Behind a robot's elbow, a motor pinion drives a hollow shaft that rolls the forearm's wrist. The gear on that shaft is wanted, 600 a year.

- Pinion: module 2, 36 teeth, 24 mm wide, 90 mm from the shaft's axis.
- Shaft: 54.96 mm at this place, with a round-ended key 6 mm wide and 18 long over its ends, 12 of it straight, that stands 1.5 mm proud. Two retaining rings leave 20 mm between them.
- The pinion's peak torque is 36 N m, in both directions, and the gear turns at about 2,000 rpm.
- The gear is put on last, from the open end. No axial force may go down the shaft, as delicate bearings lie at its other end.
- It runs in grease.

Ninety millimetres of centre distance and a 36-tooth pinion call for 54 teeth, which gives a reduction of 1.5. The peak torque here is 54 N m, so the teeth carry 1,000 N, about 60 MPa at the root over 20 mm of width.

At 11 m/s the flanks need to be hard, so the gear is hobbed from 16MnCr5 and case-hardened, and the bore is ground afterwards. Ground flanks would run quieter; I leave them as hobbed, since the shop has no gear grinder.

Since it may not be pressed on, the bore is 54.98 mm, 0.02 over the shaft. The gear slides on by hand, and retaining compound takes up the play. The key sees 54 N m / 0.0275 m = 1,960 N, or about 110 MPa on its low flank. A plain disc fills the space between the rings. More than 20 mm of metal lies over the keyway, so it needs no hub.

The part in CadQuery (millimetres):

```python
"""J4 gear."""

from math import acos, cos, degrees, pi, radians, sin, tan
import cadquery as cq


def polar(radius, angle):
    return radius * cos(radians(angle)), radius * sin(radians(angle))


EDGE = 0.5
SLIP = 0.04
TIGHT = 0.02
KEY_WIDTH, KEY_HUB = 6, 1.8  # DIN 6885: depth in the hub
module, teeth, face = 2, 54, 20
bore = 55 + TIGHT - SLIP


def flank(module, teeth, backlash):
    """(radius, half angle of the tooth) at root, foot, middle and tip of a 20 degree involute."""
    pitch = module * teeth / 2
    base, root, tip = pitch * cos(radians(20)), pitch - 1.25 * module, pitch + module
    involute = lambda r: tan(acos(min(base / r, 1))) - acos(min(base / r, 1))
    foot = max(base, root + 0.25 * module)
    return [(r, degrees((pi * module / 2 - backlash) / (2 * pitch) + involute(pitch) - involute(r))) for r in (root, foot, (foot + tip) / 2, tip)]


def gear_outline(module, teeth):
    side = flank(module, teeth, 0.05 * module)
    outline = cq.Workplane("XY")
    for k in range(teeth):
        rise, fall = ([polar(r, 360 * k / teeth + way * a) for r, a in side] for way in (-1, 1))
        outline = outline.lineTo(*rise[0]) if k else outline.moveTo(*rise[0])
        outline = (
            outline.lineTo(*rise[1])
            .threePointArc(rise[2], rise[3])
            .lineTo(*fall[3])
            .threePointArc(fall[2], fall[1])
            .lineTo(*fall[0])
        )
    return outline.close()


keyway = cq.Workplane("XY").box(bore / 2 + KEY_HUB, KEY_WIDTH, face, centered=(False, True, False))

result = (
    gear_outline(module, teeth)
    .extrude(face)
    .cut(cq.Workplane("XY").circle(bore / 2).extrude(face))
    .edges("%CIRCLE")
    .filter(lambda e: abs(e.radius() - bore / 2) < 0.001)
    .chamfer(EDGE)
    .cut(keyway)
)
```
